The travelling bridge of a glass-cutting table stands on an upright plate at each end, and this cover closes the open side of the space outboard of that plate, front and rear. It is held by two M6 threads in the plate's outer face, 50 mm apart one above the other and 40 mm in from the cover's own plane. A scoring head parks overhead with its underside 100 mm above the middle of the two screws; there is no load but handling and the bridge's hard braking, glass dust is everywhere, and the yearly number is 80.

With no load to carry, one bent sheet does the job: a foot on the plate and a wing standing out from it. I take 2 mm DC01, laser-cut, folded once and painted.

The wing is 200 mm long and 170 mm high. Centred on the screws, its top edge lies 85 mm above them, which leaves 15 mm under the parked head.

The foot is 60 mm deep but only 80 mm high, enough for two 6.6 mm holes 50 mm apart. Being lower than the wing, it keeps the bend short. The wing's outer corners are rounded to 8 mm, since people reach past them.

The piece is symmetrical about its mid-height, so turned over it fits the opposite side. One blank and one bend serve all four places.

The part in CadQuery (millimetres):

```python
"""Truck cover. Its origin is at the heel; the foot lies on the truck plate and the wing stands out along x."""

import cadquery as cq

CLEARANCE = {3: 3.4, 4: 4.5, 5: 5.5, 6: 6.6, 8: 9, 10: 11, 12: 13.5, 16: 17.5, 20: 22, 24: 26}


def row(count, step, middle=0):
    return [middle + (k - (count - 1) / 2) * step for k in range(count)]


COVER = (200, 170)
COVER_FOOT = (60, 80)
COVER_T = 2
COVER_SCREWS = [(-40, z) for z in row(2, 50)]

(length, height), (foot, foot_height), flat = COVER, COVER_FOOT, 3 * COVER_T

folded = (
    cq.Workplane("XY")
    .moveTo(0, -foot)
    .lineTo(0, -2 * COVER_T)
    .tangentArcPoint((2 * COVER_T, 0), relative=False)
    .lineTo(length / 2, 0)
    .lineTo(length / 2, -COVER_T)
    .lineTo(2 * COVER_T, -COVER_T)
    .tangentArcPoint((COVER_T, -2 * COVER_T), relative=False)
    .lineTo(COVER_T, -foot)
    .close()
    .extrude(foot_height / 2, both=True)
)

wing = (
    cq.Workplane("XZ", origin=((length + flat) / 2, 0, 0))
    .rect(length - flat, height)
    .extrude(COVER_T)
    .edges("|Y")
    .fillet(8)
)

screws = cq.Workplane("YZ").pushPoints(COVER_SCREWS).circle(CLEARANCE[6] / 2).extrude(COVER_T)

result = folded.union(wing).cut(screws)
```
